A robot's upper shell and lower skirt meet in a level seam, 0.6 mm wide, 320 mm above the floor. Something behind the seam must block the view inside and keep the two skins in line.

- One part serves the front half and an identical one the rear; 2,000 a year.
- Both skins are 3 mm PC-ABS. In plan they form a rounded square (exponent 2.95), with an inner half width of 229 mm and half depth of 230 mm at the seam. They close in upward by about 7 degrees.
- The skirt is fitted last and is drawn off horizontally, while the upper shell stays on.
- At each corner, front and rear, 183 mm from the centre line, an aluminium tab 16 mm wide rises from a 4 mm deck, whose underside is at 318 mm. It stands 0.3 mm behind the upper shell, and the bend at its foot has an outside radius of 9 mm.
- The only load is a hand pressing on the seam.

Because the skirt comes off alone, the lap has to belong to the upper shell. I bond it there, in the same PC-ABS, and let the skirt simply stand in front of it.

It is a strip 14 mm high and 2.5 mm thick, centred on the seam. That gives nearly 7 mm of glue height above and the same backing below. Its outside follows the skins at 0.1 mm, which is the glue line above and the clearance below.

The tabs leave no room behind the shell at the corners. There the strip is notched from 321 mm upward, about 28 mm wide as seen from the front and 45 mm along the strip, and an 8 mm band runs on below, in front of the tab's bend, to keep it in one piece. The notch sides open upward by 5 degrees.

The seam sets the height of the notches' floor. At 319 mm it would lie 0.7 mm below the seam's lower edge, so for about 45 mm at each corner the seam would have no lap behind it and bare aluminium would show. At 321 mm the band reaches 0.7 mm above the seam and still clears the tab's bend by about 0.5 mm.

It is injection moulded and drawn vertically. The skins' own lean of about 7 degrees serves as draft. Only the two end faces get none from it, so they lean back by 1 degree, 0.24 mm over their height. The ends stop 0.6 mm short of the side seam at the foot and 0.84 mm at the top, so the front and rear laps do not meet.

The model, in CadQuery:

```python
"""Waist lap. Hangs from a column shell, so that the skirt draws off it."""

import math
import cadquery as cq

WALL = 3
SEAM = 0.6
FULLNESS = 2.95  # the plan is a rounded square: 2 would be a circle
SIDE_DRAFT = 2.6
HULL = [  # height, half width, half depth
    (50, 251, 251), (130, 250, 250), (195, 248, 248), (260, 240, 241), (320, 232, 233), (380, 226, 226), (450, 223, 220), (600, 220, 212),
    (900, 215, 200), (1180, 210, 192), (1230, 207, 188), (1265, 199, 180), (1295, 177, 163), (1316, 144, 137), (1327, 104, 104), (1333, 45, 48)]
SKIRT_LEVELS = range(50, 351, 30)
WAIST_Z = 320
CORNER_SCREW_X = 183
LAP_T = 2.5
WAIST_LAP_H = 14
WAIST_NOTCH = 30
BOND = 0.1  # glue line


def sin(angle):
    return math.sin(math.radians(angle))


def cos(angle):
    return math.cos(math.radians(angle))


def tan(angle):
    return math.tan(math.radians(angle))


def girth(z):
    """Half width and half depth of the hull at a height, on a curve through its rows that never overshoots them."""
    k = sum(row[0] <= z for row in HULL) - 1
    step = HULL[k + 1][0] - HULL[k][0]
    t, sizes = (z - HULL[k][0]) / step, []
    for i in (1, 2):
        rates = [(b[i] - a[i]) / (b[0] - a[0]) for a, b in zip(HULL, HULL[1:])]
        slopes = [rates[0], *(2 * p * q / (p + q) for p, q in zip(rates, rates[1:])), rates[-1]]
        sizes.append((1 + 2 * t) * (1 - t) ** 2 * HULL[k][i] + t * t * (3 - 2 * t) * HULL[k + 1][i] + t * (1 - t) * step * ((1 - t) * slopes[k] - t * slopes[k + 1]))
    return sizes


def half_ring(z, a, b, inset, past):
    """The front half of a rounded square, inset all round, closed across y = past."""
    def spot(angle):
        reach = (abs(cos(angle)) ** FULLNESS + abs(sin(angle)) ** FULLNESS) ** (-1 / FULLNESS)
        y = past - (b + past) * reach * sin(angle)
        return cq.Vector((a + y * tan(SIDE_DRAFT)) * reach * cos(angle), y, z)

    points = [spot(angle) + (spot(angle + 0.1) - spot(angle - 0.1)).normalized().cross(cq.Vector(0, 0, inset)) for angle in range(0, 181, 10)]
    points[0], points[-1] = spot(0) - cq.Vector(inset, 0, 0), spot(180) + cq.Vector(inset, 0, 0)
    ways = [cq.Vector(-sin(SIDE_DRAFT), side * cos(SIDE_DRAFT), 0) * ((b - inset) * math.radians(10)) for side in (-1, 1)]
    arch = cq.Edge.makeSpline(points, tangents=ways, parameters=list(range(len(points))), scale=False)
    return cq.Wire.assembleEdges([arch, cq.Edge.makeLine(points[-1], points[0])])


def hull(inset):
    """The front half of the skirt's form, inset below the skin. It runs past the seam."""
    rings = []
    for z in SKIRT_LEVELS:
        (a, b), (a_over, b_over) = girth(z), girth(z + 0.01)
        lean = math.degrees(math.atan((a + b - a_over - b_over) / 0.02))
        rings.append(half_ring(z - inset * sin(lean), a, b, inset * cos(lean), past=0.5))
    return cq.Workplane(obj=cq.Solid.makeLoft(rings))


band = (
    cq.Workplane("XY", origin=(0, 0, WAIST_Z - WAIST_LAP_H / 2))
    .moveTo(0, -SEAM - 150)
    .rect(600, 300)
    .extrude(WAIST_LAP_H, taper=1)  # the ends lean back for the mould
)

# room for the upper deck's corner tabs, from just above the seam
flare = WAIST_LAP_H * tan(5)
notch = (
    cq.Workplane("XZ", origin=(CORNER_SCREW_X, 0, WAIST_Z + 1))
    .polyline([
        (-WAIST_NOTCH / 2 + flare, 0),
        (WAIST_NOTCH / 2 - flare, 0),
        (WAIST_NOTCH / 2, WAIST_LAP_H),
        (-WAIST_NOTCH / 2, WAIST_LAP_H),
    ])
    .close()
    .extrude(300)
)

result = (
    hull(WALL + BOND)
    .cut(hull(WALL + BOND + LAP_T))
    .intersect(band)
    .cut(notch)
    .cut(notch.mirror("YZ"))
)
```
